This part holds the tensioning idler of a fan's belt drive, and closes the drive from behind.

Datum: the fan's centreline, at the top of the lower of two crossbeams. The lower beam is 40 mm high. The upper one begins 99.5 mm above the datum and is also 40 mm high. Their front faces are flush. A lengthways tube joins the lower beam from the front, 168 to 208 mm to the right, with its top level with the datum.

The idler, 38 mm wide, sits in front, its axis 50 mm up and adjustable from 44 to 114 mm right. One M10 bolt clamps it to a sliding block behind your part. The block stands on the lower beam, is 55 mm long and 65 mm high, and reaches 15 mm left of the bolt. The belts push it sideways with up to 300 N. A sheet cover needs two M6 threads at 202 mm right, 30 and 80 mm up. Between the beams, the gap must be shut from 88 mm left to 186 mm right. Outdoor use, 150 a year.

One flat plate across both beams can carry the idler and shut the gap, so I make it from 3 mm S235, laser-cut, welded to the beams' front faces and painted with them against rust.

It reaches from 95 mm left to 216 mm right, which covers the gap, except at the idler's slot, and leaves 14 mm beside the cover's screws. It laps 14 mm down over the lower beam and 20.5 mm up over the upper one, enough for a weld at each. From 166 mm rightward its lower edge steps up to 1 mm above the datum, because the lengthways tube is in the way there.

The idler's slot is 11 mm wide, with its end centres at 44 and 114 mm, so an M10 bolt has the whole adjustment. Idler and block clamp the plate, and the block spreads the 300 N, which acts 19 mm in front. Alone, though, the plate doesn't shut the gap: the slot is 81 mm long, and beside the block up to 60.5 mm of it stays open, where a fingertip can reach the turning idler. So I ask the block's designer for a 1.5 mm sheet between plate and block, 154 mm long and 65 mm high, with an 11 mm hole for the bolt at mid-length, 50 mm up. It reaches 77 mm to each side of the bolt, and the slot's ends are never more than 70 + 5.5 = 75.5 mm away, so it covers the slot at every setting. Two 8.7 mm holes take M6 clinch nuts, as 3 mm of sheet is too thin for a good thread.

The part in build123d (millimetres):

```python
"""Idler plate. Its back lies at y = 0, and y runs to the rear; z counts from the ground, so the brief's datum is at z = 730."""

from build123d import *

FRAME_TUBE = (40, 40, 2)
FRAME = FRAME_TUBE[0]
STOUT = 3
CLEAR = {4: 4.5, 6: 6.6, 8: 9, 10: 11, 16: 16.25}  # bolt holes
CLINCH_HOLE = 8.7
DECK_TOP = 730
BEARER_X = 188
FAN_IDLER_AT, IDLER_SLOT = (80, 780), (44, 114)  # on the slack run of the fan belts
IDLER_PLATE_X, IDLER_PLATE_Z = (-95, 216), (DECK_TOP, 850)
POD_SCREWS = [(202, 760), (202, 810)]
Y = Vector(0, 1, 0)
ON_BASE = (Align.CENTER, Align.CENTER, Align.MIN)


def point(axis, along, spot):
    """A point on a line along the axis; spot gives its two other coordinates."""
    others = iter(spot)
    return Vector(*(along if share else next(others) for share in axis))


def seat(at, way):
    return Location(Plane(origin=at, z_dir=way))


def barrel(axis, d, span, *spots, mode=Mode.ADD):
    """Cylinders along an axis."""
    with Locations(*[seat(point(axis, min(span), spot), axis) for spot in spots or [(0, 0)]]):
        Cylinder(d / 2, max(span) - min(span), align=ON_BASE, mode=mode)


def holes(axis, d, span, *spots):
    barrel(axis, d, span, *spots, mode=Mode.SUBTRACT)


def outline(corners, radius=0, plane=Plane.XY):
    """Sketch of a polygon; a third number gives a corner its own radius."""
    points = [tuple(c)[:2] for c in corners]
    clockwise = sum(a[0] * b[1] - a[1] * b[0] for a, b in zip(points, points[1:] + points[:1])) < 0
    with BuildSketch(plane) as sketch:
        Polygon(*(points[::-1] if clockwise else points), align=None)
        for u, v, *own in corners:
            if r := own[0] if own else radius:
                fillet(sketch.vertices().sort_by_distance((u, v, 0))[0], r)
    return sketch.sketch


(left, right), (low, top) = IDLER_PLATE_X, IDLER_PLATE_Z
step = BEARER_X - FRAME / 2 - 2
with BuildPart() as plate:
    with BuildSketch(Plane.XZ):
        add(outline([(left, low - 14), (step, low - 14), (step, low + 1), (right, low + 1), (right, top), (left, top)], 4))
        with Locations((sum(IDLER_SLOT) / 2, FAN_IDLER_AT[1])):
            SlotCenterToCenter(IDLER_SLOT[1] - IDLER_SLOT[0], CLEAR[10], mode=Mode.SUBTRACT)
    extrude(amount=STOUT)
    holes(Y, CLINCH_HOLE, (-STOUT, 0), *POD_SCREWS)

result = plate.part
```
